A drone's arm folds down by 90 degrees for transport. This part ends the outer arm at the fold. The datum is the arm's axis at the joint face; x points outward, z up.

- The fixed half has a flat face at x = 0 and a level 10 mm pin at (10, −28). Its two lugs, of 10 mm radius, leave 18.2 mm between them.
- Two flanged bushes run on the pin: 12 mm outside, 7 mm long, flange 18 × 1 mm.
- The outer tube is 55 mm outside, 51 mm inside.
- A latch lever turns on a 6 mm pin at (15, 36); its cheeks are 10.6 mm apart. A spring 4.4 mm wide sits round that pin.
- Folded, the arm rests on a 12 mm buffer on the plane x = 0, centred at z = −38.
- A 20 mm cable sleeve passes through. Its anchor, 38.6 mm in diameter, lies from x = 31.5 to 78, its first 4 mm tapered from 35.4 mm, and must not be drawn inward; an M6 screw from below at x = 75 keys it.
- Loads: 489 N m of lift, closing the joint; 2.5 kN at the latch pin in a 3 g landing; an estimated 22 kN on the buffer if the arm is dropped.
- 300 a year, outdoors.

Lift presses the upper faces together and pulls the pin with 489 N m / 55 mm = 8.9 kN. That needs a strong alloy, so the part is 7075, with its spigot turned and its head milled.

The lug is 16 mm wide; with both flanges it fills the fork with 0.2 mm of play. Its thinnest wall round the 12 mm bore is 3.5 mm, which sees about 80 MPa at half the pull. The head is cut away on both sides for the fixed lugs. At 90 degrees the lug's flat heel lies parallel to the buffer's face and bears on its lower half. A dropped arm would load the bushes with 22 kN. Their flanges lie outside the lug, so only 6 mm of each bush is backed: 2 × 6 mm × 10 mm = 120 mm², or 183 MPa.

Above, a 10 mm wide post carries the latch pin, with a 5 mm slot for the spring.

The spigot is 50.8 mm in diameter and 72 mm long, to be bonded in the tube. Its 39 mm bore narrows to 35 mm, and that step stops the anchor. A chamfered lip at the joint face protects the sleeve.

CAD program (OpenSCAD, mm):

```openscad
// Moving hinge half.

$fn = 96;
eps = 0.01;

GLUE_GAP = 0.2;  // on the diameter of a bonded socket
RUN = 0.03;
ARM_D = 55;
ARM_R = ARM_D / 2;
OUTER_WALL = 2;
FOLD_PIN = [10, -28];
FOLD_BORE = 35;
FOLD_LIP = 1.5;
SPIGOT_BORE = 39;
SPIGOT_ROOT = 10;
MOVING_HEAD = 26;
MOVING_SPIGOT = 72;
MOVING_SCREW = 75;
KNUCKLE_R = 10;
KNUCKLE_FILLET = 6.5;
// the moving half's lug
LUG_HALF = 8;
LUG_R = 9.5;
LUG_HEEL = 10;
RELIEF_X = 23;
RELIEF_Z = -17.5;
RELIEF_CORNER = 4.5;
BUSH_D = 12;
RIB_HALF = 5;
RIB_FILLET = 3.2;
LATCH_PIN = [15, 36];
LATCH_PIN_D = 6;
POST_R = 6;
POST_NAPE = 30;
OPENER_SLOT = 5;
OPENER_FLOOR = 30.5;
LEVER_TOP = 46;

// A round body about x, from [diameter, x] pairs.
module along_x(points) {
    rotate([0, 90, 0])
        rotate_extrude()
            polygon([for (p = points) [p[0] / 2, p[1]]]);
}

// Rounds the inner corners of a profile.
module fillet_inner(r) {
    offset(r = -r) offset(delta = r) children();
}

// Across a hinge half's head: the tube's round, a rib for the latch and a block for the knuckle.
module hinge_section(low_half, top) {
    low = FOLD_PIN[1] - KNUCKLE_R;
    fillet_inner(RIB_FILLET) {
        circle(ARM_R);
        translate([-RIB_HALF, 0]) square([2 * RIB_HALF, top]);
    }
    fillet_inner(KNUCKLE_FILLET) {
        circle(ARM_R);
        translate([-low_half, low]) square([2 * low_half, -low]);
    }
}

// A hinge half's spigot, from its shoulder to its end.
module spigot(wall, shoulder, length) {
    d = ARM_D - 2 * wall - GLUE_GAP;
    end = shoulder + length;
    along_x([[0, shoulder - eps], [d, shoulder - eps], [d, end - 1], [d - 2, end], [0, end]]);
}

// Right through a hinge half, with a lip at the seam for the harness to slide over.
module cable_way(shoulder, length) {
    end = shoulder + length;
    along_x([
        [0, end + eps],
        [SPIGOT_BORE + 2, end + eps],
        [SPIGOT_BORE + 2, end],
        [SPIGOT_BORE, end - 1],
        [SPIGOT_BORE, shoulder + SPIGOT_ROOT],
        [FOLD_BORE, shoulder + SPIGOT_ROOT / 2],
        [FOLD_BORE, FOLD_LIP],
        [FOLD_BORE + 2 * FOLD_LIP, 0],
        [FOLD_BORE + 2 * FOLD_LIP, -eps],
        [0, -eps]
    ]);
}

// The moving half from the side: the lever's post above, whose back stops the open lever;
// below, the lug, whose heel stops the folded arm.
module moving_side() {
    low = FOLD_PIN[1] - FOLD_PIN[0];
    brow = [0, LATCH_PIN[1]];
    chin = [0, FOLD_PIN[1] + LUG_R / 4];
    heel = [FOLD_PIN[0] + LUG_HEEL, low];
    nape = [MOVING_HEAD, POST_NAPE];
    hull() {
        polygon([brow, chin, heel, [MOVING_HEAD, low], nape]);
        translate(LATCH_PIN) circle(POST_R);
        translate(FOLD_PIN) circle(LUG_R);
    }
}

// Room for the fixed half's lugs.
module lug_reliefs() {
    for (y = [LUG_HALF, -LUG_HALF - ARM_R])
        translate([-RELIEF_X, y])
            offset(r = RELIEF_CORNER) offset(delta = -RELIEF_CORNER)
                square([2 * RELIEF_X, ARM_R]);
}

difference() {
    union() {
        difference() {
            intersection() {
                rotate([90, 0, 90])
                    linear_extrude(MOVING_HEAD)
                        hinge_section(LUG_HALF, LATCH_PIN[1] + POST_R);
                rotate([90, 0, 0])
                    linear_extrude(2 * ARM_D, center = true)
                        moving_side();
            }
            translate([0, 0, RELIEF_Z - ARM_R])
                linear_extrude(ARM_R)
                    lug_reliefs();
        }
        spigot(OUTER_WALL, MOVING_HEAD, MOVING_SPIGOT);
    }
    cable_way(MOVING_HEAD, MOVING_SPIGOT);

    // slot for the lever's spring
    translate([-eps, -OPENER_SLOT / 2, OPENER_FLOOR])
        cube([MOVING_HEAD + 2 * eps, OPENER_SLOT, LEVER_TOP]);

    translate([MOVING_SCREW, 0, -ARM_R])
        cylinder(d = 6, h = ARM_R);

    for (pin = [[FOLD_PIN, BUSH_D], [LATCH_PIN, LATCH_PIN_D + RUN]])
        translate([pin[0][0], 0, pin[0][1]])
            rotate([90, 0, 0])
                cylinder(d = pin[1], h = 2 * LUG_HALF + 2 * eps, center = true);
}
```
